- Inside a robot's forearm, a drive shaft of 30 mm diameter turns at up to 7,000 rpm. Cables cross close beside it. This part keeps them apart.
- Distances are along the shaft from the elbow axis. Cables come in through a hole from 321 to 387 and leave at about 440, with one branch to 480.
- Two cast hangers hold the part, at 262 to 274 and 500 to 512. Each has a 46 mm hole on the shaft's axis, lined by a rubber grommet.
- The shaft is pushed in from the rear with its couplings already glued on; these are 32 mm across.
- Load: only the cables' weight and rubbing.
- Dry, up to 45 °C outside. Quantity: 1,000 a year.

A fixed tube round the shaft is the simplest barrier, because the cables may then lie against it from any side. Its bore follows from assembly: a 32 mm coupling must pass, so 36 leaves 2 mm all round, and 3 mm round the running shaft. With a wall of 2 the outside is 40, which leaves 3 mm of rubber in each 46 mm hole.

It runs from 240 to 530, so it is 290 long. That covers the whole crossing and stands out 22 and 18 mm beyond the hangers, so the grommets can't slip off its ends.

Drawn 6061-T6 tube needs only facing to length. Both ends are chamfered 0.5 mm inside and out, so that they cut neither grommet nor cable. The grommets grip it, and it needs no holes.

The model, in FreeCAD:

```python
"""Shaft guard. z runs along the shaft from the guard's rear end, which lies 240 from the elbow axis."""

import FreeCAD as App
import Part
from FreeCAD import Vector

LEAD = 0.5  # lead-in chamfer
GUARD = (40, 36)
HANGER_XS = (262, 500)
HANGER_W = 12

GUARD_START = HANGER_XS[0] - 22
length = HANGER_XS[1] + HANGER_W + 18 - GUARD_START
outside, inside = GUARD

tube = Part.makeCylinder(outside / 2, length).cut(Part.makeCylinder(inside / 2, length))
rims = [e for e in tube.Edges if isinstance(e.Curve, Part.Circle)]

result = tube.makeChamfer(LEAD, rims)
Part.show(result)
```
